The outer suction cups of a glass lifter hang on two upright bars, one at each side of the cup frame. Design the bar; we need 400 a year.

Work from the bar's middle. The frame grips it at 168 mm above and below, between flat plates 86 mm high and 60 mm apart. The bolts of these grips pass before and behind the bar and leave 61 mm between them. The bar must come off for narrow panes.

A cup of 290 mm diameter sits at 350 mm above and below, on the front. Its back straddles the bar with a slot 61.6 mm wide. Each cup is held by a 16 mm shoulder screw on a spring, inside a sleeve 30 mm across and 57 mm long that goes in from behind and rests against the inside of the bar's front.

One cup may push or drag with 1.9 kN in any direction. Open air, handled daily.

The grips, the cup's slot and the sleeve all point to a 60 mm square tube. With a 3 mm wall, the sleeve's 57 mm fill it from the inside of the front wall to the rear face, so the sleeve ends flush behind. The screw's head stands out by 1 mm: its 50 mm shoulder and 11 mm head reach 61 mm back from the bar's front.

Strength is not the issue. A cup's 1.9 kN acts 182 mm beyond the grip's middle: 346 Nm on 11,700 mm³, or 30 MPa. S235 is enough, and sawn and drilled stock tube needs no further forming. It is painted, and its open ends are dressed because hands hold them.

The bar is 990 mm long, so it ends level with the rims of the cups. At 350 mm from the middle, the rear wall has a 30.2 mm hole for the sleeve and the front wall a 16.25 mm hole for the screw. The grips' bolts pass outside the tube, so the bar needs no holes for them and comes away once they are undone. Five 11 mm holes also run through the sides, at the middle and at 280 and 420 mm each way.

CAD program (CadQuery, mm):

```python
"""Cup bar."""

import cadquery as cq

TUBE = 60
TUBE_WALL = 3
TUBE_CORNER = 6
BAR_L = 990
CUP_Z = 350
BAR_HOLES = (280, 420)
BAR_HOLE_D = 11
CUP_STEM = 16
GUIDE_D = 30
CUP_HOLES = (CUP_STEM + 0.25, GUIDE_D + 0.2)


def box_section(w, h, wall, corner, length):
    outer = cq.Workplane("XY").box(w, h, length).edges("|Z").fillet(corner)
    inner = (
        cq.Workplane("XY")
        .box(w - 2 * wall, h - 2 * wall, length)
        .edges("|Z")
        .fillet(corner - wall)
    )
    return outer.cut(inner)


def mirrored(values):
    return [side * v for v in values for side in (-1, 1)]


side_holes = [0, *mirrored(BAR_HOLES)]
cups = mirrored([CUP_Z])

side_face = cq.Workplane("XZ", origin=(0, -TUBE / 2, 0))
cup_face = cq.Workplane(cq.Plane(origin=(-TUBE / 2, 0, 0), xDir=(0, 1, 0), normal=(-1, 0, 0)))

result = (
    box_section(TUBE, TUBE, TUBE_WALL, TUBE_CORNER, BAR_L)
    .copyWorkplane(side_face)
    .pushPoints([(0, z) for z in side_holes])
    .hole(BAR_HOLE_D)
    .copyWorkplane(cup_face)
    .pushPoints([(0, z) for z in cups])
    .cboreHole(CUP_HOLES[0], CUP_HOLES[1], 2 * TUBE_WALL)
)
```
